The fixed half of a drone's rotor motor is yours. It hangs under the arm tip, with depths measured down from the mounting face.

- Arm tip: 34 mm wide, lying along 0° to 180° and reaching past the motor at both ends; blind pilot seat, 16 mm across and 1.5 deep; four 3.4 mm holes on a 25 mm circle, at 45°; lead holes at radius 18.5, at 150°, 180° and 210°, for 4.5 mm sleeves.
- Two 6 × 13 × 5 mm bearings, tops at 2.5 and 13.5. A wave spring, 12.6 mm across and 0.8 high, sits under the upper one, whose outer ring must slide. An 8 mm spacer joins the inner rings.
- Stator: 18 mm bore, from 8.5 to 18.5. Its coils start 30 mm across, end 48 mm across and rise to 6.5.
- A magnet ring, 50.6 to 57 mm across with its magnets, spins from 8 downwards.

Thrust is 36 N upwards through the lower bearing; torque peaks at 0.95 N·m. The windings need air. Outdoors; 800 a year.

The air gap depends on bearings and stator sharing one axis, so this is a turned part in 6061-T6, with holes and notches milled afterwards.

A 5.2 mm land stands between the bearing seats. Thrust presses the lower bearing up against it, and the spring pushes the upper one off it. The lower seat is 13.02 mm, for a bonded ring; the upper is 13.01 mm, so the ring slides under the spring. The neck outside is 17.96 mm for the glued stator, which stops on a 21 mm shoulder at 8.5 mm, well inside the coils.

The plate is 4 mm thick and tapped M3 right through. A thin rim, 56 mm across, reaches down to 7.5 mm, half a millimetre short of the magnets. Nine 6.5 mm holes and six notches in the rim are for air, though the arm tip covers three of the holes, about two thirds of four more and a fifth of the other two. Three more holes, 4.5 mm, hold the lead sleeves. A 1.2 mm pilot centres the motor.

The part in OpenSCAD (millimetres):

```openscad
// Motor base. The mounting face is at z = 0 and z points up, so depths below it are negative.

$fn = 96;
eps = 0.01;

LEAD_IN = 0.4;
LEAD_HOLE = 4.5;
BASE_D = 56;
BASE_PLATE = -4;
BASE_RIM = -7.5;
BASE_RIM_BORE = 53;
BASE_EDGE = 2.5;
PILOT_D = 16;
PILOT_HIGH = 1.2;
BEARING_LAND_D = 11.5;
MOTOR_SCREW_D = 3;
MOTOR_SCREWS = 4;
MOTOR_SCREWS_R = 12.5;  // four M3 on a circle of 25
BASE_VENTS = 12;
BASE_VENTS_R = 18.5;
BASE_VENT_D = 6.5;
BASE_NOTCHES = 6;
BASE_NOTCH = 10;
PHASE_LEADS = [5, 7];  // first and last of the vents that carry a lead
BEARING_OD = 13;
BEARING_W = 5;
BEARING_TOPS = [-2.5, -13.5];
NECK_END = -18.5;
NECK_D = 18;
NECK_SHOULDER_D = 21;
PRELOAD_HIGH = 0.8;
STATOR_TOP = -8.5;

GLUE_GAP = 0.04;
PILOT_R = PILOT_D / 2 - 0.02;
NECK_R = (NECK_D - GLUE_GAP) / 2;
BASE_OUTSIDE = [
    [PILOT_R - LEAD_IN, PILOT_HIGH],
    [PILOT_R, PILOT_HIGH - LEAD_IN],
    [PILOT_R, 0],
    [BASE_D / 2 - BASE_EDGE, 0],
    [BASE_D / 2, -BASE_EDGE],
    [BASE_D / 2, BASE_RIM],
    [BASE_RIM_BORE / 2, BASE_RIM],
    [BASE_RIM_BORE / 2, BASE_PLATE],
    [NECK_SHOULDER_D / 2, BASE_PLATE],
    [NECK_SHOULDER_D / 2, STATOR_TOP],
    [NECK_R, STATOR_TOP],
    [NECK_R, NECK_END + LEAD_IN],
    [NECK_R - LEAD_IN, NECK_END]
];
LAND_TOP = BEARING_TOPS[0] - BEARING_W - PRELOAD_HIGH;  // the land between the bearings takes thrust from below and the wave spring from above
// the lower outer ring is bonded in; the upper one slides
BONDED_R = (BEARING_OD + 0.02) / 2;
SLIDING_R = (BEARING_OD + 0.01) / 2;
LOWER_SEAT = [
    [BONDED_R + LEAD_IN, NECK_END],
    [BONDED_R, NECK_END + LEAD_IN],
    [BONDED_R, BEARING_TOPS[1]],
    [BEARING_LAND_D / 2, BEARING_TOPS[1]]
];
UPPER_SEAT = [
    [BEARING_LAND_D / 2, LAND_TOP],
    [SLIDING_R, LAND_TOP],
    [SLIDING_R, PILOT_HIGH - LEAD_IN],
    [SLIDING_R + LEAD_IN, PILOT_HIGH]
];

// A hole through the plate, at a radius and an angle.
module plate_hole(radius, angle, d) {
    rotate([0, 0, angle])
        translate([radius, 0, BASE_PLATE - eps])
            cylinder(d = d, h = -BASE_PLATE + 2 * eps);
}

// air to the windings
module notches() {
    for (k = [0 : BASE_NOTCHES - 1])
        rotate([0, 0, 15 + k * 360 / BASE_NOTCHES])
            translate([BASE_D / 2 - 4, -BASE_NOTCH / 2, BASE_RIM - eps])
                cube([8, BASE_NOTCH, BASE_PLATE - BASE_RIM + eps]);
}

module base_holes() {
    for (k = [0 : MOTOR_SCREWS - 1])
        plate_hole(MOTOR_SCREWS_R, 45 + k * 360 / MOTOR_SCREWS, MOTOR_SCREW_D);
    for (k = [0 : BASE_VENTS - 1])
        plate_hole(BASE_VENTS_R, k * 360 / BASE_VENTS,
                   k >= PHASE_LEADS[0] && k <= PHASE_LEADS[1] ? LEAD_HOLE : BASE_VENT_D);
}

module base() {
    difference() {
        rotate_extrude()
            polygon(concat(BASE_OUTSIDE, LOWER_SEAT, UPPER_SEAT));
        notches();
        base_holes();
    }
}

base();
```
